The plastic cover of a robot's upper arm needs holding at one point near the shoulder. Please design the small bracket between it and the arm's casting.

Origin: an M6 threaded hole in a flat pad on the casting. z points up out of the pad, x toward the cover, y down the arm. The pad reaches about 18 mm past the hole in x.

The cover's outer face is at x = 70 where y = -18. It is 5 mm thick, stands upright in z, and its outward normal leans 7° toward +y. Two 4.2 x 16 tapping screws come through it there, at z = -14 and z = 62.

People lean on the cover: take 100 N at its face, in any direction. Indoors, six a year.

Two faces at an odd angle have to be joined, six times a year. Sintered PA12 builds the 7° in without a tool or a bend, and tapping screws hold well in it.

An upright plate lies against the inside of the cover, 94 x 32 mm and 13 thick. The screws reach 11 mm past the cover's wall, so they stay inside it. Both pilot holes are 3.2 mm.

A foot 70 x 24 x 12 mm runs from the plate on to the pad, with a 6.6 mm hole for an M6 x 20 screw, which reaches 8 mm into the casting. The foot is weakest at its M6 hole, where a push that lifts it off the pad bends it. The upper tapping screw lies 90 mm from there and the hole leaves 17.4 mm of the width, so the worst push makes 9,000 N mm / 418 mm³ = 22 MPa, and sintered PA12 breaks at about 48. Only 14 mm of the foot's width run into the plate, which makes 6,000 N mm / 336 mm³ = 18 MPa there.

Both stresses are under half of what PA12 bears. A foot 8 mm thick would be too thin: it would come to 49 and 41 MPa, and could break at the M6 hole.

The corners are rounded by 4 mm.

CAD program (FreeCAD, mm):

```python
"""Cover bracket. The brief's origin, the M6 hole in the pad, lies at (158, 228, 243) here; the axes point the same ways."""

import FreeCAD as App
import Part
from FreeCAD import Vector

CLEARANCE = {6: 6.6}
WALL = 5


def block(x0, x1, y0, y1, z0, z1, r):
    """A box with its four edges along z rounded."""
    box = Part.makeBox(x1 - x0, y1 - y0, z1 - z0, Vector(x0, y0, z0))
    upright = [e for e in box.Edges if e.BoundBox.ZLength > (z1 - z0) / 2]
    return box.makeFillet(r, upright)


def drill(d, depth, over=1.5):
    """A through hole's tool, from its mouth at the origin down along z."""
    return Part.makeCylinder(d / 2, depth + 2 * over, Vector(0, 0, -depth - over))


TAPPING_PILOT = 3.2
SHOULDER_R = 252
BEAM_HALF = 165
KEYHOLE_SIDE = [(285, -SHOULDER_R), (BEAM_HALF, 720)]  # in the cover's outline: (x, distance down the arm from the shoulder's axis)
EAR_TOP = 243
BRACKET_SCREW = Vector(158, 228, EAR_TOP)


def on_side(y, z):
    """A place on the front wall of the upper arm's cover: its z looks outward, and its x along the program's +z."""
    (x0, y0), (x1, y1) = KEYHOLE_SIDE
    origin = Vector(x0 + (x1 - x0) * (y - y0) / (y1 - y0), y, z)
    along = Vector(0, 0, 1)
    outward = Vector(y1 - y0, x0 - x1, 0).normalize()
    return App.Placement(origin, App.Rotation(along, outward.cross(along), outward, "ZXY"))


FRONT_BRACKET_SCREWS = [on_side(210, z) for z in (229, 305)]
COVER_BRACKET_T = 12  # the foot's; at 8, 100 N on the cover could break it at the M6 hole

x, y, z = BRACKET_SCREW
plate = block(-8, 86, -22, 10, -WALL - 13, -WALL, 4).transformed(FRONT_BRACKET_SCREWS[0].toMatrix())
foot = block(x - 12, x + 58, y - 12, y + 12, z, z + COVER_BRACKET_T, 4)
bracket = plate.fuse(foot).removeSplitter()

holes = [drill(TAPPING_PILOT, 18).transformed(p.toMatrix()) for p in FRONT_BRACKET_SCREWS]
holes.append(drill(CLEARANCE[6], COVER_BRACKET_T).translated(BRACKET_SCREW + Vector(0, 0, COVER_BRACKET_T)))
for hole in holes:
    bracket = bracket.cut(hole)

result = bracket
Part.show(result)
```
